Inside an oven door, above and below the window, a sprung yoke carries the heavy sealing pane, and this part anchors that yoke to the 1.52 mm steel skin, which is 747 mm wide inside. It is centred 328 mm from the door's mid-height, with its face 9 to 10 mm behind the skin; there it takes a spring of 12 mm diameter at mid-width, pushing with up to 250 N, and two guide pins 22 mm either side, whose M6 threads reach 9 mm deep. The lower one also bears 175 N of pane weight 39 mm behind its face, and its upper edge, 315.3 mm from mid-height, supports a 45 N window on two blocks; the upright box sections at the door's sides can be notched for it, and 600 are needed a year.

The spring's force arrives at the middle of a thin skin, just beyond the window, so it has to be spread sideways. A bar 730 mm long takes it nearly to both edges of the door.

Mild steel flat of 25.4 × 9.525 mm needs only sawing, drilling and tapping, and welds to the skin. Taken alone as a beam, it would see 125 × 343 / 293 mm³ = 146 MPa at its threaded holes, about 60% of its yield strength. It would also sag some 5 mm, so it depends on the weld to make skin and door edges share the bending. The sag of the first finished door should be measured.

The thickness gives the M6 threads their depth: a 9 mm thread ends 0.5 mm short of the skin. The spring bears on the plain face between the holes. The 25.4 mm height puts the upper edge of the lower bar where the window's blocks stand, and the same bar serves above.

The part in FreeCAD (millimetres):

```python
"""Mount bar. The origin is the middle of the face that the spring bears on; x runs along the bar, and the door's skin lies at z = -9.525."""

import FreeCAD as App
import Part
from FreeCAD import Vector

GUIDE_X = 22
GUIDE_M = 6
MOUNT_BAR = (730, 25.4, 9.525)


def drill(shape, places, d, depth=None):
    """Cuts holes along each place's z: through, or down to depth."""
    bottom = -depth if depth else -100
    holes = [Part.makeCylinder(d / 2, depth or 200, Vector(x, y, bottom)) for x, y in places]
    return shape.cut(holes)


def pair(pitch, middle=(0, 0)):
    return [(middle[0] + i * pitch / 2, middle[1]) for i in (-1, 1)]


length, width, height = MOUNT_BAR
bar = Part.makeBox(length, width, height, Vector(-length / 2, -width / 2, -height))
bar = drill(bar, pair(2 * GUIDE_X), GUIDE_M)

result = bar
Part.show(result)
```
